A flat-pack wall cabinet needs a horizontal board that serves as its top and as its floor, spanning 564 mm between two uprights; the floor carries 100 N, spread, with at most 3 mm of sag. From each upright two 7.8 mm bolts stand out, 37 and 163 mm behind the cabinet's front and 8 mm below the board's inner face, and are gripped by bought cams, 15 mm across and 12.5 mm high, centred 34 mm from the board's end; 8 x 30 mm dowels, of which 11 mm enters the upright, lie at the same depth, 69 and 141 mm back. The cabinet is 200 mm deep including 1 mm of front edging, its 3 mm back panel has its front face at 191 mm and enters the board by 5.5 mm, and 100,000 boards are made a year.

With 100 N spread over 564 mm, an 18 mm MDF board sags about 1 mm, so stiffness doesn't set the thickness. The cam does: its 12.5 mm bore leaves 5.5 mm of board, enough to keep the outer face whole.

The board is sawn to 564 x 199 mm, grooved and bored from its inner face, drilled in both ends and painted. The 8 mm bolt holes run 34 mm in, to the cam's centre. The dowel holes are 20 mm deep for the 19 mm of dowel that stays in the board, which leaves room for glue.

A groove 3.5 mm wide and 6 mm deep takes the back with 0.5 mm of play. It runs out at both ends, so the back can slide in from the side. Both ends are drilled alike, and one board does for top and floor.

The part in OpenSCAD (millimetres):

```openscad
// Panel. Top and bottom.

$fn = 96;

WIDTH = 600;
DEPTH = 200;
BOARD = 18;
BAND = 1;
INNER_W = WIDTH - 2 * BOARD;
ROW_EDGE = 37;
ROWS_Y = [ROW_EDGE, DEPTH - ROW_EDGE];
GROOVE_Y = 191;
GROOVE_W = 3.5;
GROOVE_DEPTH = 6;
JOINT_Z = 8; // bolts and dowels lie this far under the inner face
CAM_D = 15;
CAM_H = 12.5;
CAM_REACH = 34;
DOWEL_D = 8;
DOWEL_L = 30;
DOWEL_IN = 11;
DOWEL_ROOM = 1;
DOWELS_Y = [69, 141]; // unequal from the edges, so that top and bottom don't go on back to front

EPS = 0.01;

module grooved_board(length) {
    difference() {
        translate([-length / 2, BAND, -BOARD])
            cube([length, DEPTH - BAND, BOARD]);
        translate([-length / 2 - EPS, GROOVE_Y, -GROOVE_DEPTH])
            cube([length + 2 * EPS, GROOVE_W, GROOVE_DEPTH + EPS]);
    }
}

// Dowel-sized holes going into both end faces of a top or bottom.
module panel_end_holes(ys, depth) {
    for (s = [-1, 1], y = ys)
        translate([s * (INNER_W / 2 + EPS), y, -JOINT_Z])
            rotate([0, -s * 90, 0])
                cylinder(d = DOWEL_D, h = depth + EPS);
}

module cams() {
    for (s = [-1, 1], y = ROWS_Y)
        translate([s * (INNER_W / 2 - CAM_REACH), y, -CAM_H])
            cylinder(d = CAM_D, h = CAM_H + EPS);
}

module panel() {
    difference() {
        grooved_board(INNER_W);
        cams();
        panel_end_holes(ROWS_Y, CAM_REACH);
        panel_end_holes(DOWELS_Y, DOWEL_L - DOWEL_IN + DOWEL_ROOM);
    }
}

panel();
```
